Two hundred stages a year need their underside closed, to keep fingers and dust from a 120 V piezo stack and a sensor. From the centre of the underside, in mm, the recess for it is 1 deep and joins two rectangles with 3.5 corner radii, x −19 to 19 by y ±18.2 and x 10 to 26.2 by y ±11.8; M2 threads lie at (±14, ±15), for screws with heads 0.5 high. A platform that moves 21 µm hangs 0.3 above the recess floor and must not be touched, and the stage is bolted to a flat base directly below.

Height decides this part. Of the 1 mm recess the screw heads take 0.5 mm, so a 0.4 mm sheet leaves 0.1 mm above the base. Hard 301 stays flat at that thickness, and flatness matters with a moving platform only 0.3 mm away.

The outline follows the recess 0.3 mm inside its edge, as one plate of 44.6 x 35.8 mm that closes stack and sensor together. Four 2.4 mm holes give the M2 screws 0.2 mm a side. They all lie over the frame, so the cover never ties the platform down.

It is laser cut, with clearance holes only: countersinks would leave next to nothing of a 0.4 mm sheet. Tumbling then removes the burr, which could otherwise hold it off its seat.

The part in CadQuery (millimetres):

```python
"""Cover, in the stage's x and y; z = 0 is its lower face, 0.6 mm above the stage's underside."""

import cadquery as cq

COVER_T = 0.4
COVER_PLAY = 0.3
COVER_HOLE = 2.4
COVER_SCREWS = [(x, y) for x in (-14, 14) for y in (-15, 15)]
RECESS = [(-19, -18.2, 19, 18.2, 3.5), (10, -11.8, 26.2, 11.8, 3.5)]


def plate(x0, y0, x1, y1, r, inset=0):
    return (
        cq.Workplane("XY")
        .center((x0 + x1) / 2, (y0 + y1) / 2)
        .rect(x1 - x0 - 2 * inset, y1 - y0 - 2 * inset)
        .extrude(COVER_T)
        .edges("|Z")
        .fillet(r - inset)
    )


cover = plate(*RECESS[0], inset=COVER_PLAY).union(plate(*RECESS[1], inset=COVER_PLAY))
cover = (
    cover.faces(">Z")
    .workplane(origin=(0, 0, 0))
    .pushPoints(COVER_SCREWS)
    .hole(COVER_HOLE)
)

result = cover
```
